- Keeps a 12 mm stainless rod on its axis where it runs in an aluminium wall of a plasma etcher's vacuum system. A bellows or shaft seal does the sealing.
- Four places have sliding rods, with strokes of 20 to 60 mm at up to 50 mm/s. Two places carry a throttle shaft that turns 90 degrees.
- The seat is bored into the wall, which offers at least 15 mm of depth.
- At the sliding rods, an O-ring of 22 mm inner diameter seals on the wall's face, round the rod. There the seat is closed at both ends by metal with a 14 mm hole.
- The drives act lengthwise or by torque; side load comes mainly from misalignment.
- Vacuum with traces of chlorine, and no grease. One place reaches 250 °C.
- One bush for all places: 180 a year.

Dry running in vacuum decides the material. A stainless rod sliding in bare aluminium would gall and shed particles. PEEK runs on steel without grease and bears the light load even at 250 °C.

Heat also sets the bore. PEEK expands more than the aluminium round it, so it grows inward. I estimate that pressing in and 250 °C together close the bore by 0.15 mm, still to be tested. Bored to 12.2 mm, it would then measure 12.05 mm. But the rod grows too, by 12 mm × 16.5e-6/K × 230 K = 0.045 mm. That would leave only 0.005 mm of play, and the rod might bind. So the bore is 12.25 mm, which keeps 0.055 mm by the same estimate.

The outside is 16.05 mm for a 16 mm seat. This leaves 3 mm of flat metal between the seat and the O-ring. Hot PEEK may lose its press fit, but at the sliding rods the 14 mm holes are too small to let the bush out.

A length of 10 mm fits every wall, so one part serves all six places. Bore and outside are turned in one chucking, which keeps them concentric.

The model, in build123d:

```python
"""Guide bush."""

from build123d import *

ROD_D = 12
BUSH_D = 16
BUSH_L = 10
BUSH_PLAY = 0.25  # at 250 C the bore closes and the rod grows
TIGHT = 0.05
CUT = Mode.SUBTRACT


def level(z):
    return Pos(0, 0, z)


def disc(d, z0, z1, at=((0, 0),), mode=Mode.ADD):
    """Cylinders from z0 to z1 at each point or place."""
    with Locations(*[(p if isinstance(p, Location) else Pos(*p)) * level((z0 + z1) / 2) for p in at]):
        Cylinder(d / 2, abs(z1 - z0), mode=mode)


def bore(d, z0, z1, at=((0, 0),)):
    disc(d, z0, z1, at, CUT)


def ring(outer, inner, z0, z1):
    disc(outer, z0, z1)
    bore(inner, z0, z1)


outer = BUSH_D + TIGHT
inner = ROD_D + BUSH_PLAY
length = BUSH_L

with BuildPart() as p:
    ring(outer, inner, 0, length)

result = p.part
```
